Design the idler shaft at the tail of a two-chain conveyor; it must keep both chains in step. The datum is the outside of one side plate, and the other plate's outside is 269 mm away. Two sprockets with a 20 mm bore and a 6 mm keyway sit with their hubs from 13.9 to 41.9 mm inside each plate and their teeth centred at 17.5 mm. The shaft turns in two bearing inserts of 20 mm bore, from 12.3 to 43.3 mm outside each plate, held by set screws. A guard's inner face is 44 mm outside each plate. If the belt jams, each sprocket is pulled with 2.0 kN. It turns at 47 rpm and is hosed with fresh water. Twenty shafts a year.

Bearings and sprockets all have a 20 mm bore, so a plain bar without shoulders is enough: bright stainless 304, sawn to length. Set screws hold everything endways, and only the keyways need milling.

The bar is 355 mm long. It ends 43 mm outside each plate, which fills the bearing inserts to within 0.3 mm and stays 1 mm clear of the guard. Its diameter is 19.98 mm, so that sprockets and inserts slide on.

Two keyways, 6 mm wide, 25 mm long and 3.5 mm deep, are centred in the hubs, 70.9 mm from each end. They lie in one line along the bar, which keeps the sprockets' teeth in step.

From tooth to bearing centre is 45 mm, so a jam bends the shaft with 2.0 kN × 45 mm = 90 N m. The keyed section has a modulus of about 640 mm³, which gives 141 MPa, under the steel's yield of about 205 MPa.

The part in build123d (millimetres):

```python
"""Tail shaft."""

from build123d import *

UP = (0, 0, 1)
RIGHT = (1, 0, 0)
BACK = (0, 1, 0)
CUT = Mode.SUBTRACT
LOW = (Align.CENTER, Align.CENTER, Align.MIN)


def at(point, z=UP, x=None):
    """A place at a point, with its z along a direction."""
    return Location(Plane(point, x_dir=x or (BACK if abs(Vector(z).X) > 0.9 else RIGHT), z_dir=z))


def rod(d, z0, z1, place=Location(), mode=Mode.ADD):
    """A cylinder from z0 to z1 along the z of one place, or of several."""
    with Locations(*(place if isinstance(place, list) else [place])), Locations((0, 0, min(z0, z1))):
        Cylinder(d / 2, abs(z1 - z0), align=LOW, mode=mode)


def slots(places, length, width, mode=CUT, depth=10):
    """Round-ended slots along the x of each place, depth to each side of it."""
    with BuildSketch() as sketch:
        SlotOverall(length, width)
    tool = Solid.extrude(Pos(0, 0, -depth) * sketch.sketch.face(), (0, 0, 2 * depth))
    add([place * tool for place in places], mode=mode)


BED_W = 269
CHAIN_W = 14.5
SHAFT_D = 20
CRADLE_L = 244
TAB = (22, 17, 1.5)
TAB_OUT = (CHAIN_W / 2, 11.3 / 2)
CHAIN_Y = (BED_W - CRADLE_L + sum(TAB_OUT)) / 2 - TAB[2]
SPROCKET_T = 7.2
SPROCKET_L = 28
KEY = (6, 25, 3.5)
KEY_Y = CHAIN_Y + SPROCKET_L / 2 - SPROCKET_T / 2
SHAFT_Y = -43
SPROCKET_KEYS = (KEY_Y, BED_W - KEY_Y)
end = BED_W - SHAFT_Y
keys = SPROCKET_KEYS

with BuildPart() as shaft:
    rod(SHAFT_D - 0.02, SHAFT_Y, end)
    slots([at((SHAFT_D / 2, 0, z), RIGHT, UP) for z in keys], KEY[1], KEY[0], depth=KEY[2])

result = shaft.part
```
